- Inside a television cabinet, this piece carries half the picture tube and guides one side of the chassis tray.
- Datum: x outward from the centre plane, y rearward from the front, z up from the table.
- Tube: a steel band with its underside at z = 87.5, from y = 58 to 110, flat out to x = 260.
- Degaussing coil: 12 mm thick and taped, it crosses behind the band at y = 134, with its underside at z = 87.6.
- Cabinet floor: z = 7.5 inboard of x = 160 and 49.3 outboard of x = 254, both at y = 0. It slopes between them, and all of it falls rearward by 1 in 56.
- A foot stands under the floor, its top from x = 252.5 to 273.5 and from y = 97 to 225. Screws of 4 mm go down into it at x = 263, y = 112 and 148.
- Tray: underside at z = 19, edge at x = 147, ears reaching x = 167. It slides in from the rear.
- The rear cover's lip starts at y = 160.
- Load: 168 N for years, 336 N if the set lands on one side.
- 200,000 a year. Never seen.

Tube and foot do not line up: the band is flat only inboard of x = 260, and the foot's top reaches 273.5. A box of ribs bridges the offset. Two ribs, at x = 228 and 256, stand up to the band. Behind it they pass 0.1 mm under the coil, which is taped and may rest on them. Three cross ribs tie them to each other and to a rib at x = 270, over the foot. If the rib at 256 took all 336 N on its 2 x 52 mm of contact, it would see 3.2 MPa.

They do not line up lengthwise either: the band's middle, at y = 84, is 13 mm ahead of the foot's top. The two screws keep the box from tipping forward. If they alone did so under 336 N, the rear one would be pulled with about 80 N, which a 4 mm screw in a plastic boss holds easily.

The 3.5 mm base lies on the floor at both levels and clears the slope between. Its 4.6 mm screw holes sit midway between the ribs at 256 and 270, which leaves room for the heads.

A low rib at x = 145 is the tray's rail. A tall one at x = 169 guides the ears, with about 0.5 mm to spare.

It is moulded in flame-retardant ABS and pulled upright, so every rib is 2 mm at the top and thickens downward at 0.5 degrees a side. No slides are needed.

The part in CadQuery (millimetres):

```python
"""Left cradle. It is built with x outward and mirrored at the end, so the finished part lies at negative x. The foot's screws clamp it to the floor. It is moulded apart from the cabinet, whose front its deep ribs would mark"""

from math import radians, sqrt, tan
import cadquery as cq

WIDTH, HEIGHT, DEPTH = 683, 595, 573.5
AXIS_Z = 317  # height of the tube's axis
FACE_R = 2000  # front and screen are bowed in plan
WALL = 3.5
DRAFT = 0.7
CLEAR = 1.15
CABINET_DEPTH, BEVEL_DEPTH = 165, 24
BORDER = [(168, 3.3, 40), (244, 45, 25), (337, 45, 34), (337, 587, 34)]
SEAM = [(171, 1, 40), (248, 42.8, 25), (WIDTH / 2, 42.8, 35), (WIDTH / 2, HEIGHT, 35)]
FLOOR_T = WALL + 0.03  # the sloping floor, measured upright
CRADLE, KNEE_X = (141, 274, 47, 159), (157, 241)  # x from, x to, y from, y to; the base climbs between its knees
SEAT_X, FOOT_RIB_X, CROSS_Y, BOX_TOP, RIB_TIP, RIB_DRAFT = (228, 256), 270, (51, 105, 155), 76, 2, 0.5
RAIL_X, GUIDE_X = 145, 169  # the chassis slides on rails, its ears between the boxes' inner walls
FOOT_X = 263
FOOT_SCREW_Y = (112, 148)
PANEL_H = 456
BAND_T = 1.5
TRAY_Z = 19


def slope(angle):
    return tan(radians(angle))


def sag(x):
    """How far the bowed front falls back at x."""
    return FACE_R - sqrt(FACE_R**2 - x**2)


def pin(place, d, length, draft=DRAFT):
    """A round post or hole: d across at place, narrowing downwards."""
    return cq.Workplane(
        obj=cq.Solid.makeCone(d / 2, d / 2 - length * slope(draft), length, cq.Vector(*place), cq.Vector(0, 0, -1))
    )


def blade(x, y, top, w, h):
    """A rib standing on z = 0: w by h at its top, narrowing upwards."""
    gain = 2 * top * slope(RIB_DRAFT)
    return cq.Workplane("XY", origin=(x, y, 0)).rect(w + gain, h + gain).extrude(top, taper=RIB_DRAFT)


def floor_z(y):
    """Underside of the cabinet over a foot."""
    start = BEVEL_DEPTH + sag(FOOT_X)
    return BORDER[2][1] + (SEAM[2][1] - BORDER[2][1]) * (y - start) / (CABINET_DEPTH - start)


FOOT_FIXES = [(FOOT_X, y, floor_z(y)) for y in FOOT_SCREW_Y]


def cradle_layer(height):
    """A layer on the cradle's underside, which lies on the floor under the rail and over the foot, and clears the slope between."""
    high = floor_z(0) + FLOOR_T
    low = high - (SEAM[2][1] - SEAM[0][1])
    line = [(0, 0, low), (KNEE_X[0], 0, low), (KNEE_X[1], 0, high), (WIDTH, 0, high)]
    corners = line + [(x, y, z + height) for x, y, z in line[::-1]]
    section = cq.Face.makeFromWires(cq.Wire.makePolygon([cq.Vector(*c) for c in corners], close=True))
    return cq.Workplane(obj=cq.Solid.extrudeLinear(section, cq.Vector(0, DEPTH, floor_z(DEPTH) - floor_z(0))))


x0, x1, y0, y1 = CRADLE
seat_z = AXIS_Z - PANEL_H / 2 - BAND_T
ribs = [(x, seat_z) for x in SEAT_X] + [(RAIL_X, TRAY_Z), (GUIDE_X, BOX_TOP), (FOOT_RIB_X, BOX_TOP)]
cross_ribs = [(RAIL_X, GUIDE_X, TRAY_Z - 1), (GUIDE_X, SEAT_X[0], BOX_TOP), (*SEAT_X, seat_z), (SEAT_X[1], FOOT_RIB_X, BOX_TOP)]

cradle = cradle_layer(WALL)
for x, top in ribs:
    cradle = cradle.union(blade(x, (y0 + y1) / 2, top, RIB_TIP, y1 - y0))
for a, b, top in cross_ribs:
    for y in CROSS_Y:
        cradle = cradle.union(blade((a + b) / 2, y, top, b - a, RIB_TIP))
cradle = cradle.cut(cradle_layer(-BOX_TOP))

outline = cq.Sketch().rect(x1 - x0, y1 - y0).vertices().fillet(2)
envelope = (
    cq.Workplane("XY", origin=((x0 + x1) / 2, (y0 + y1) / 2, 0))
    .placeSketch(outline)
    .extrude(BOX_TOP + 20, taper=RIB_DRAFT)
)
cradle = cradle.intersect(envelope)

for x, y, z in FOOT_FIXES:
    cradle = cradle.cut(pin((x, y, z + FLOOR_T + WALL + 1), 4 * CLEAR, WALL + 2))

result = cradle.mirror("YZ")
```
